A grinding spindle with a built-in 5.5 kW motor needs a section that holds the stator, closes its water channel and carries the cap above. Taking the spindle housing's top face as height 0, the housing offers a spigot of 139.90, 15 high, pierced front and back by air vents of 6 at height 5; on it stands the stator, 140.00 across and 143 long, with an open channel from height 32 to 138 and an O-ring beyond each end, and the cap seats at height 170 with a spigot of 139.88, drawn to the housing by four M8 screws on a 160 circle, 45° from the vents. The stator reacts up to 39 N m, coolant at 20 °C arrives and leaves through R1/4 fittings with sealant on their threads, screw heads on the housing's flange leave a circle of 198 free, and 60 are needed a year.

Three neighbours share nearly the same diameter, so one straight bore of 139.93 serves them all. It grips the stator by 0.07 and slides over the two spigots with 0.03 and 0.05 to spare, which keeps motor, housing and cap in line. I turn it from 304 hollow bar, because coolant stands against the bore, and hone the seat.

The outside is 180. That puts the 160 screw circle in the middle of a 20 wall, with about 5.5 of metal on each side of the 9 holes, and stays inside the 198 circle. The wall also takes a G1/4 thread 13 deep, with a bore of 7 going on into the channel.

The ports lie opposite each other, at heights 40 and 130, so the water must go round the stator and up it. Both stand 25° from the nearest screw hole. Two holes of 6 continue the housing's vents. The upper mouth widens to 142 over a length of 3, so that the O-rings enter without being cut. Further down, the lower ring must pass both ports. Sharp edges where their bores of 7 meet the seat could cut it and let coolant into the motor, so both edges are rounded by 1 and polished, after honing and before the stator goes in.

The part in build123d (millimetres):

```python
"""Motor jacket. The housing's top face, height 0 in the brief, is z = 330 here; the front looks to -Y."""

import math
from build123d import *

ADD, CUT = Mode.ADD, Mode.SUBTRACT
RIGHT = (1, 0, 0)
BACK = (0, 1, 0)
FRONT = (0, -1, 0)
UP = (0, 0, 1)
HERE = Location()
G_QUARTER = 13.16
CLEAR = {3: 3.4, 4: 4.5, 5: 5.5, 6: 6.6, 8: 9, 10: 11, 12: 13.5, 16: 17.5}
HEAD = {3: 5.5, 4: 7, 5: 8.5, 6: 10, 8: 13, 10: 16, 12: 18, 16: 24}

class Screws:
    """A set of screws, with the places where their heads bear."""

    def __init__(self, kind, d, length, seats):
        self.kind, self.d, self.length, self.seats = kind, d, length, seats


def frame(origin, z=UP, x=None):
    """A place at origin whose z and x point these ways."""
    return Location(Plane(origin, x_dir=x or (BACK if abs(z[0]) > 0.5 else RIGHT), z_dir=z))


def places(at):
    """One place or point, or a list of them, as a list of places."""
    return [p if isinstance(p, Location) else Location(p) for p in (at if isinstance(at, list) else [at])]


def each(outer, inner):
    return [a * b for a in places(outer) for b in places(inner)]


def polar(r, angle, z=0):
    return (r * math.cos(math.radians(angle)), r * math.sin(math.radians(angle)), z)


def ring(d, count, z=0, start=0):
    return [polar(d / 2, start + 360 * k / count, z) for k in range(count)]


def outline(points):
    """A face through corners (u, v) or (u, v, radius)."""
    corners, edges = [], []
    for before, corner, after in zip(points[-1:] + points[:-1], points, points[1:] + points[:1]):
        at, r = Vector(corner[:2]), corner[2] if len(corner) > 2 else 0
        a, b = (Vector(before[:2]) - at).normalized(), (Vector(after[:2]) - at).normalized()
        half = math.radians(a.get_angle(b)) / 2
        corners.append([at + a * (r / math.tan(half)), at + (a + b).normalized() * (r / math.sin(half) - r), at + b * (r / math.tan(half))] if r else [at])
    for corner, after in zip(corners, corners[1:] + corners[:1]):
        if len(corner) == 3:
            edges.append(Edge.make_three_point_arc(*corner))
        if (after[0] - corner[-1]).length > 1e-6:
            edges.append(Edge.make_line(corner[-1], after[0]))
    return Face(Wire(edges))


def disc(d, z0, z1, at=HERE, mode=ADD):
    with Locations(*each(at, (0, 0, (z0 + z1) / 2))):
        Cylinder(d / 2, abs(z1 - z0), mode=mode)


def bore(d, z0, z1, at=HERE):
    disc(d, z0, z1, at, CUT)


def turned(points, at=HERE, mode=ADD):
    """Revolves corners (diameter, z) or (diameter, z, radius) about z."""
    for place in places(at):
        with BuildSketch(Plane(place * Plane.XZ.location)) as section:
            add(outline([(p[0] / 2, *p[1:]) for p in points]))
        revolve(section.sketch, Axis.Z.located(place), mode=mode)


def screws(d, length, points, way=UP, kind="Cap"):
    """A set of screws whose heads bear at these points and look this way."""
    return Screws(kind, d, length, [frame(p, way) for p in points])


def holes(joint, at=HERE, sunk=0):
    """Clearance holes for a set of screws, counterbored over the heads by sunk."""
    bore(CLEAR[joint.d], -joint.length, 0, each(at, joint.seats))
    if sunk:
        bore(HEAD[joint.d] + (1 if joint.d < 8 else 2), 0, sunk, each(at, joint.seats))


SPINDLE_D = 180
BUSH_D = 110
STATOR_D = 140
THRUST_HEAD = (122, 140)
HOUSING = (THRUST_HEAD[1], 330)
JACKET_TOP = 500
BOLT_CIRCLE = 160
TIE_SCREWS = screws(8, 200, ring(BOLT_CIRCLE, 4, JACKET_TOP + 18, 45))
MOTOR_VENTS = [frame((0, 0, HOUSING[1] + 5), way) for way in (FRONT, BACK)]  # they carry on the housing's vents, 5 above its top face
COOLING_PORTS = [Rot(0, 0, a) * frame((SPINDLE_D / 2, 0, z), RIGHT, UP) for a, z in ((200, 370), (20, 460))]  # in below, out above on the far side

with BuildPart() as p:
    turned([(STATOR_D - 0.07, HOUSING[1] + 1), (STATOR_D + 2, HOUSING[1]), (SPINDLE_D, HOUSING[1]), (SPINDLE_D, JACKET_TOP), (STATOR_D + 2, JACKET_TOP), (STATOR_D - 0.07, JACKET_TOP - 3)])
    holes(TIE_SCREWS)
    bore(G_QUARTER, -13, 0, COOLING_PORTS)
    bore(7, -25, 0, COOLING_PORTS)
    port_edges = [e for e in p.edges() if e.length < 30 and math.hypot((e @ 0.5).X, (e @ 0.5).Y) < STATOR_D / 2]  # where the ports meet the seat
    fillet(port_edges, 1)  # the stator's lower O-ring passes them: round and polish after honing
    bore(6, BUSH_D / 2, SPINDLE_D, MOTOR_VENTS)

result = p.part
```
